- The rider of a therapy robot sits astride this, as on a horse without a saddle, and is moved for half an hour at a time.
- Datum: the crest of the metal seat sheet at its rear edge.
- Seat sheet: 475 mm long; round back of 122 mm radius; flanks 384 mm apart outside; hems 317 mm below the crest.
- A rail, an angle 25 mm high, 20 wide and 4 thick, is screwed outside each hem from 145 to 440 ahead. Its foot points outward under the foam, with its top level with the hem.
- Four M6 cap screws hold the sheet from outside, 80 and 370 ahead, 129 to each side and 78 below. Their heads, 10 mm wide, stand 6 mm out of the flanks.
- A console plate, up to 313 mm wide, slopes down toward the front at 52 degrees, from 534 ahead and 75 above the crest to 681 ahead and 113 below. Its stalk stands 649 ahead and 72 below, and must come through.
- A separate shell closes the underside.
- Rider up to 150 kg. Legs hang down both sides.
- Clothing, sweat and disinfectant.
- Annual number: 10.

Feel matters most: the rider should sense the movement through a firm, shaped back, not sink in. The sheet carries the weight, so the foam only needs to shape and soften it. It is moulded in one piece, with a sprayed polyurethane skin for cleaning.

The top dips to 34 mm over the sheet about 195 mm ahead of its rear edge. It rises toward the front, which keeps the rider in one place as the seat moves. The body is about 780 mm long and 500 mm wide, with roughly 50 mm of foam on the flanks where the thighs press. Outer edges are rounded by 18 mm.

The hollow copies the sheet's section and is open downward, so the pad drops over the seat and can be glued to the sheet along its whole length. Two slots clear the rails. At the front a window follows the console plate's outline. It widens to 328 mm at 681 ahead, where the plate ends, and runs straight on from there; that leaves 2 mm at each side. If its sides reached their full width only 90 mm further ahead, they would spread too slowly, and the plate would cut up to 9 mm into the foam at each side.

The heads of the sheet's four screws would stand 6 mm into the foam, so each has a pocket, 16 mm wide, with 2 mm of room round the head. The pockets go straight up: square to the flank, they would catch on the heads as the pad drops over the seat.

The pad's lower rear corners are rounded by 40 mm. The rounding ends about 1 mm behind the sheet's rear edge, so the foam covers the sheet's square corners. Rounded by 75 mm and set 32 further ahead, the pad's corners would leave them bare, 54 mm along the hem and 23 up the rear edge, where they can scratch a leg or a hand.

The model, in build123d:

```python
"""Saddle pad. X points ahead, Y up and Z to the rider's right; the brief's datum lies at (325, 122, 0)."""

import functools
import math
from bisect import bisect
from itertools import accumulate
from build123d import *

def tan(degrees):
    return math.tan(math.radians(degrees))


def polar(radius, degrees):
    return radius * math.cos(math.radians(degrees)), radius * math.sin(math.radians(degrees))


DRAFT = 3
SADDLE_WIDEST, SADDLE_HEM, SADDLE_EDGE = -120, -195, 18
SADDLE_ROWS = [(x, -half, half, -420, top, (n, 3), SADDLE_WIDEST) for x, half, top, n in (
    (215, 212, 185, 1.9), (290, 221, 191, 1.9), (410, 232, 163, 2.1), (520, 240, 156, 2.1), (625, 246, 166, 2.0), (730, 250, 196, 1.9), (840, 250, 237, 1.8), (1060, 230, 295, 1.8))]
SADDLE_SIDE = [(232, 330, 0), (250, 60, 400), (290, SADDLE_HEM, 40), (820, SADDLE_HEM, 90), (1036, -2, 40), (776, 330, 0)]  # x, height, corner radius; the third covers the sheet's corner
SADDLE_BOW_R, SADDLE_BOW_TOP, SADDLE_FLANK, SADDLE_KNEE, SADDLE_KNEE_R = 122, 122, 192, -45, 60  # the sheet under the foam
NOSE_AT, NOSE_SLOPE = (974, 50), 52
BELLY_TILT = 10
BELLY = Plane((1012, -4, 0), x_dir=(-math.cos(math.radians(BELLY_TILT)), -math.sin(math.radians(BELLY_TILT)), 0), z_dir=(math.sin(math.radians(BELLY_TILT)), -math.cos(math.radians(BELLY_TILT)), 0)).location
BOW_END = 870
NOSE_PLAN = [(-186, 26, 20), (-62, 136, 70), (52, 160, 16)]
EDGE_SPAN = (470, 765)
EDGE_RAIL = (25, 20, 4)
SEAT_SCREWS, SCREW_DOWN, SCREW_POCKET = (405, 695), 60, 16  # the sheet's screws: along, and down its flank; the width of the pockets for their heads


def section(x, y0, y1, z0, z1, n, mid, slope, side):
    """The outline across X at x. n: 2 an ellipse, 6 nearly square. Both halves lean in from mid by slope, the draft; side keeps one of them."""
    y, half, edges = (y0 + y1) / 2, (y1 - y0) / 2, []
    for high, power in zip((z1 - mid, z0 - mid), n):
        lean = min(slope * abs(high), 0.6 * half)
        turns = [k * math.pi / 400 for k in range(401)]
        rise = [abs(math.sin(t)) ** (2 / power) if 0 < k < 400 else 0 for k, t in enumerate(turns)]
        fine = [Vector(x, y + (half - lean * r) * math.copysign(abs(math.cos(t)) ** (2 / power), math.cos(t)), mid + high * r) for t, r in zip(turns, rise)]
        run = [0, *accumulate((b - a).length for a, b in zip(fine, fine[1:]))]
        spots = [(bisect(run, s := run[-1] * k / 16) - 1, s) for k in range(1, 16)]
        points = [fine[0], *(fine[i] + (fine[i + 1] - fine[i]) * ((s - run[i]) / (run[i + 1] - run[i])) for i, s in spots), fine[-1]]
        ways = [Vector(0, -lean, way * high).normalized() * (run[-1] / 16) for way in (1, -1)]
        edges.append(Edge.make_spline(points, ways, parameters=list(range(17)), scale=False))
    return Wire([edges[side < 0], Edge.make_line((x, y0, mid), (x, y1, mid))] if side else edges)


def even(rows, count=48):
    """Rows at even steps, on curves that pass through the given ones and never overshoot them."""
    flat = [(*r[:5], *(r[5] if isinstance(r[5], tuple) else (r[5], r[5])), r[6]) for r in rows]
    steps = [math.hypot(b[0] - a[0], max(abs(v - u) for u, v in zip(a[1:5], b[1:5]))) for a, b in zip(flat, flat[1:])]
    rates = [[(v - u) / h for u, v in zip(a, b)] for a, b, h in zip(flat, flat[1:], steps)]
    slopes = [rates[0], *([2 * p * q / (p + q) if p * q > 0 else 0 for p, q in zip(a, b)] for a, b in zip(rates, rates[1:])), rates[-1]]
    out = []
    for i in range(count):
        s, k = i * sum(steps) / (count - 1), 0
        while k < len(steps) - 1 and s > steps[k]:
            s, k = s - steps[k], k + 1
        t, h = s / steps[k], steps[k]
        r = [(1 + 2 * t) * (1 - t) ** 2 * a + t * (1 - t) ** 2 * h * p + t * t * (3 - 2 * t) * b + t * t * (t - 1) * h * q for a, b, p, q in zip(flat[k], flat[k + 1], slopes[k], slopes[k + 1])]
        out.append((*r[:5], (r[5], r[6]), r[7]))
    return out


@functools.cache
def lofted(rows, side, draft):
    return Solid.make_loft([section(*r, math.tan(math.radians(draft)), side) for r in even(rows)])


def body(rows, side=0, draft=DRAFT):
    """A smooth solid along X through the rows; side 1 or -1 gives what lies above or below the widest line."""
    return lofted(tuple(rows), side, draft)


def between(x=(-3000, 3000), y=(-3000, 3000), z=(-3000, 3000)):
    """A block between these limits."""
    (x0, x1), (y0, y1), (z0, z1) = sorted(x), sorted(y), sorted(z)
    return Solid.make_box(x1 - x0, y1 - y0, z1 - z0, Plane((x0, y0, z0)))


def outline(corners):
    """A flat face through corners (x, y, radius)."""
    turn = sum(a[0] * b[1] - a[1] * b[0] for a, b in zip(corners, [*corners[1:], corners[0]]))
    face = Face(Wire.make_polygon([c[:2] for c in corners[:: 1 if turn > 0 else -1]]))
    for x, y, radius in (c for c in corners if len(c) > 2 and c[2]):
        face = face.fillet_2d(radius, [face.vertices().sort_by_distance((x, y, 0))[0]])
    return face


def both_sides(corners):
    """Corners of one side, then their mirror images."""
    return [*corners, *((x, -y, r) for x, y, r in reversed(corners) if y)]


@functools.cache
def saddle_body():
    with BuildPart() as saddle:
        add(body(SADDLE_ROWS, draft=0).rotate(Axis.X, -90))
        extrude(outline(SADDLE_SIDE), 400, both=True, mode=Mode.INTERSECT)
    edges = [e for f in saddle.faces() if f.geom_type != GeomType.BSPLINE for e in f.edges() if e.geom_type != GeomType.LINE]
    return saddle.part.fillet(SADDLE_EDGE, edges)


def flank_lean():
    across, down = SADDLE_FLANK - SADDLE_KNEE_R, SADDLE_BOW_TOP - SADDLE_BOW_R - SADDLE_KNEE
    return math.degrees(math.atan2(across, down) - math.asin((SADDLE_BOW_R - SADDLE_KNEE_R) / math.hypot(across, down)))


def flank(less, down):
    """A point (across, up) on the saddle's sloping flank, so far down from where the round back ends."""
    (x, y), (dx, dy) = polar(SADDLE_BOW_R - less, 90 - flank_lean()), polar(down, -flank_lean())
    return x + dx, SADDLE_BOW_TOP - SADDLE_BOW_R + y + dy


def bow_corners(less, hem):
    """The seat's section (across, up, radius), from one hem over the back to the other."""
    (x, y), slope, side = flank(less, 0), tan(flank_lean()), SADDLE_FLANK - less
    knee = (side, y - (side - x) * slope, SADDLE_KNEE_R - less)
    return [(side, hem, 0), knee, (0, y + x * slope, SADDLE_BOW_R - less), (-knee[0], *knee[1:]), (-side, hem, 0)]


def saddle_hollow():
    """What the seat sheet with its screws, the shell under it, the console plate and the rails take out of the foam; it is open downward."""
    slant = math.cos(math.radians(NOSE_SLOPE))
    sides = [(NOSE_AT[0] + t * slant - 6 * (t < 0), half + 2 + 2 * (t > 0), min(r, 20) * 0.8 * (t < 0)) for t, half, r in NOSE_PLAN]
    window = outline(both_sides([*sides, (sides[-1][0] + 90, sides[-1][1], 0)]))  # straight on from the plate's end
    with BuildPart() as hollow:
        extrude(Plane.ZY * outline(bow_corners(0, -400)), BOW_END, dir=(1, 0, 0))
        add(BELLY * between((-200, 400), (2 - SADDLE_FLANK, SADDLE_FLANK - 2), (-1, 400)) & between(y=(-400, 400)))
        extrude(Plane.XZ * window, 400, both=True)
        add(between((EDGE_SPAN[0] - 2, EDGE_SPAN[1] + 2), (-400, SADDLE_HEM + EDGE_RAIL[0] - 2), (-SADDLE_FLANK - 6, SADDLE_FLANK + 6)))  # for the rails
        across, up = flank(0, SCREW_DOWN)
        add([Solid.make_cylinder(SCREW_POCKET / 2, 30, Plane((x, up - 20, s * (across + 2)), z_dir=(0, 1, 0))) for x in SEAT_SCREWS for s in (1, -1)])  # for the screws' heads, straight up
    return hollow.part


with BuildPart() as pad:
    add(saddle_body())
    add(saddle_hollow(), mode=Mode.SUBTRACT)

result = pad.part
```
